- Closes the underside of a 41 x 20 mm metal servo case, keeps the circuit board in place and seals against splashes.
- Datum: middle of the underside, z up.
- The case's lower face is at z 3.75. Its opening runs from x -19.5 to 18.9 and y -9 to 9, with corners cut along |x| + |y| = 23.2 and rounded to 2.6.
- Board underside at z 4.4, stopped from above by a ledge; its parts need 3 mm of free height below it. A 0.1 PET film, glued to the cover's floor, insulates them from the metal.
- Seam O-ring: 0.7 cord, stretched round 39.2 x 18.6.
- Four M2 screws enter from below at (±18.1, ±7.8). Heads 3.5 dia x 1.3 must stay inside the underside; each has an O-ring of 0.5 cord.
- A rubber grommet in the +x end wall must be pressed up from z 3.75.
- 3,000 a year.

This is a shallow tray milled from 6061-T6 and anodised black; 3,000 a year does not ask for a casting die.

Its rim stops at z 3.2. A 39.2 x 18.6 spigot rises from there to the case at 3.75, so the seam ring is squeezed from 0.7 to 0.55, and the spigot's top presses the grommet. A lip with 0.05 play enters the opening up to z 4.3, which leaves the board 0.1 of play. The floor is 0.8 thick and its film 0.1, so 3.5 mm stays free under the board.

The screw heads sit in corner notches 4.3 square and 1.5 high. The notches' inner corners are rounded to 2.4, which leaves 0.9 of wall; a sharp corner would break into the tray. Each screw hole has a recess 3.1 wide and 0.4 deep, which squeezes the head's ring by a fifth while the head still lands on metal.

CAD program (CadQuery, mm):

```python
"""Bottom cover."""

import math
import cadquery as cq

CASE_L = 41
CASE_W = 20
CORNER_R = 1.5
SEAM_Z = 3.75
SEAM_GAP = 0.55
SPIGOT_L, SPIGOT_W, SPIGOT_R = 39.2, 18.6, 1.4  # carries the seam's O-ring
SCREW_X, SCREW_Y, SCREW_CLEAR = 18.1, 7.8, 2.2
SCREW_SEAL_D = 3.1
SCREW_SEAL_DEPTH = 0.4
NOTCH, NOTCH_H, NOTCH_R = 4.3, 1.5, 2.4
BAY_X0, BAY_X1, BAY_Y, BAY_DIAGONAL, BAY_R = -19.5, 18.9, 9, 23.2, 2.6  # board bay
FLOOR, LIP_Z, LIP_PLAY, LIP_WALL = 0.8, 4.3, 0.05, 0.85  # bottom cover
LEAD_IN = 0.15
RIM_Z = SEAM_Z - SEAM_GAP
CASE_SCREWS = [(sx * SCREW_X, sy * SCREW_Y) for sx, sy in ((-1, -1), (1, -1), (1, 1), (-1, 1))]


def bay_corners(inset=0):
    """Corners of the board bay: a rectangle cut off diagonally round the four screw posts."""
    x0, x1, y, diagonal = BAY_X0 + inset, BAY_X1 - inset, BAY_Y - inset, BAY_DIAGONAL - inset * math.sqrt(2)
    half = [(x1, diagonal - x1), (diagonal - y, y), (y - diagonal, y), (x0, diagonal + x0)]
    return half + [(u, -v) for u, v in reversed(half)]


def bay_outline(inset=0):
    corners = bay_corners(inset)
    return cq.Sketch().polygon(corners + corners[:1]).vertices().fillet(BAY_R - inset)


def rounded_block(length, width, height, radius, z=0):
    return (
        cq.Workplane("XY", origin=(0, 0, z))
        .box(length, width, height, centered=(True, True, False))
        .edges("|Z")
        .fillet(radius)
    )


cover = rounded_block(CASE_L, CASE_W, RIM_Z, CORNER_R)

# spigot that carries the seam seal and bears on the case
cover = cover.union(rounded_block(SPIGOT_L, SPIGOT_W, SEAM_GAP, SPIGOT_R, RIM_Z))

# lip that enters the case and keeps the board under its ledge
lip = (
    cq.Workplane("XY", origin=(0, 0, SEAM_Z))
    .placeSketch(bay_outline(LIP_PLAY))
    .extrude(LIP_Z - SEAM_Z)
    .faces(">Z")
    .edges()
    .chamfer(LEAD_IN)
)
bay = (
    cq.Workplane("XY", origin=(0, 0, FLOOR))
    .placeSketch(bay_outline(LIP_WALL))
    .extrude(LIP_Z - FLOOR)
)
cover = cover.union(lip).cut(bay)

# notches for the screw heads
notches = (
    cq.Workplane("XY")
    .rarray(CASE_L, CASE_W, 2, 2)
    .box(2 * NOTCH, 2 * NOTCH, NOTCH_H, centered=(True, True, False))
    .edges("|Z")
    .fillet(NOTCH_R)
)
cover = (
    cover.cut(notches)
    .copyWorkplane(cq.Workplane(cq.Plane((0, 0, NOTCH_H), (1, 0, 0), (0, 0, -1))))
    .pushPoints(CASE_SCREWS)
    .cboreHole(SCREW_CLEAR, SCREW_SEAL_D, SCREW_SEAL_DEPTH)
)

result = cover
```
